- When a lineman slams a fuse holder shut with a hook stick, this part ends its travel.
- Datum: the insulator's axis and the top face of its upper tongue. The tongue is 9 mm thick and ends 85 mm out.
- Fixing point: the M8 bolt through the tongue, 65.5 mm out. The underside is free.
- Holder: a lug 5 mm wide on the centre plane. When closed, its rear face is 133 mm out, and it strikes 69 mm below the datum face. It must be free when closed, and stopped before it has moved 6 mm further back; beyond that the latch cannot draw it forward again.
- Contact strap above: 28 mm wide, its underside sloping from the datum face at 90 mm out to 26.5 mm below it at 137 mm. It can sink 4 mm at 160 mm out.
- Hood sides: 32 mm apart.
- Air to the lower live bolt, whose tip is 69 mm out and 313 mm down: at least 220 mm.
- Outdoors, 20,000 a year.

The lug has to be met between 0 and 6 mm behind its closed place. I put the stop face 128 mm out, which leaves 5 mm: clear in normal use, yet the latch can still pull the holder back.

A strip straight out from the tongue would run into the contact strap, which slopes down across its path. So the bracket dips 15 mm on the way, passes under the strap, and then turns straight down. At 24 mm wide it has 4 mm to each side of the hood.

It ends 70 mm down, just past the point where the lug strikes. That keeps the open gap to the lower bolt at √(243² + 55²) = 249 mm.

The shape is one pierced and bent strip of 4 mm S235, stamped and galvanised, and held by the bolt that is there anyway. How hard a slam it takes without bending is to be tested.

The model, in build123d:

```python
"""Stop bracket."""

from build123d import *

TONGUE_T = 9
TONGUE_L = 85
BOLT_X = 65.5
BRACKET_T = 4
BRACKET_R = 1.5 * BRACKET_T  # on the middle line
SQUARE_HOLE = 9
STOP_X, STOP_END, STOP_W = 126, -70, 24
CUT = Mode.SUBTRACT


def rounded_line(corners, close=False):
    radii = [c[2] if len(c) > 2 else 0 for c in map(tuple, corners)]
    with BuildLine(mode=Mode.PRIVATE) as line:
        FilletPolyline([tuple(c)[:2] for c in corners], radius=radii if close else radii[1:-1], close=close)
    return line.wire()


def bent_strip(corners, t, width, corner_r):
    """A strip whose middle line lies in XZ, with rounded corners at its ends."""
    path = Plane.XZ * rounded_line(corners)
    with BuildPart(mode=Mode.PRIVATE) as strip:
        with BuildSketch(Plane(path @ 0, x_dir=(0, 1, 0), z_dir=path % 0)):
            Rectangle(width, t)
        sweep(path=path)
        fillet(strip.edges().filter_by(GeomType.LINE).filter_by(lambda e: abs(e.length - t) < 1e-4), corner_r)
    return strip.part


def square_hole(plane):
    """Sized for the neck of an M8 carriage bolt, DIN 603; here, on the nut's side, only the threaded shank passes through."""
    with BuildPart(mode=Mode.PRIVATE) as hole:
        with BuildSketch(plane):
            RectangleRounded(SQUARE_HOLE, SQUARE_HOLE, 0.75)
        extrude(amount=BRACKET_T, both=True)
    return hole.part


level = -TONGUE_T - BRACKET_T / 2
with BuildPart() as bracket:
    add(bent_strip([(BOLT_X - 13, level), (TONGUE_L + 3, level, BRACKET_R), (STOP_X, level - 15, 10), (STOP_X, STOP_END)], BRACKET_T, STOP_W, 3))
    add(square_hole(Plane((BOLT_X, 0, level))), mode=CUT)

result = bracket.part
```
